- Cools the cap that catches stray oil vapour above a diffusion pump's top jet. Water comes in and goes out through the pump's wall.
- Datum: the pump's axis and the cap's flat copper top, which is flat to a radius of 58. The loop is brazed on it.
- Keep the middle free for a washer of 15 and its screw.
- Two feedthroughs, 60 apart, lie parallel to one radius, with their axes 6.4 above the cap's top. Each is 15 clear and lies 219 to 242 from the pump's axis, with an O-ring that grips the tube.
- Outside, compression fittings for 12.7 tube start at 277 and take 23.
- The legs go in first, tilted by 18°, and rock slightly as the pump warms.
- No joint inside the vacuum. Bore at least 9; water at up to 4 bar.
- 150 a year.

With no joint allowed in the vacuum, the water path has to be one unbroken tube from fitting to fitting. I use copper tube of 12.7 × 1.5, which fits the fittings and has a bore of 9.7.

It is bent once, into a U. The bend radius is 30, half the spacing of the feedthroughs and 2.4 diameters, so the legs run straight from the bend to their ends. Straight legs can be threaded through the feedthroughs at a tilt, and they give the O-rings a plain round surface. Within the bend 47 stays clear for the washer and screw.

The U and the first 50 of each leg lie on the cap, where brazing carries the heat across. The legs end at 300, the full depth of the fittings.

Nickel plating covers the copper against hot oil. The outer edge of each end has a 0.5 chamfer, which leads the tube through the O-ring without a cut.

CAD program (build123d, mm):

```python
"""Cold loop. Its origin is on the pump's axis, level with the tube's centre line, 6.4 above the cap's top; the legs run to +Y."""

from build123d import *

LOOP_D, LOOP_T, LEG_X, LEG_Y, LEG_CHAMFER = 12.7, 1.5, 30, 300, 0.5


def water_tube(path, d, wall):
    with BuildPart() as tube:
        with BuildSketch(Plane(path @ 0, z_dir=path % 0)):
            Circle(d / 2)
            Circle(d / 2 - wall, mode=Mode.SUBTRACT)
        sweep(path=path)
    return tube.part


def cold_loop_path():
    with BuildLine() as path:
        leg = Line((-LEG_X, LEG_Y), (-LEG_X, 0))
        loop = JernArc(leg @ 1, leg % 1, LEG_X, 180)
        Line(loop @ 1, (LEG_X, LEG_Y))
    return path.wire()


with BuildPart() as loop:
    add(water_tube(cold_loop_path(), LOOP_D, LOOP_T))
    chamfer(loop.edges().group_by(Axis.Y)[-1].group_by(SortBy.RADIUS)[-1], LEG_CHAMFER)

result = loop.part
```
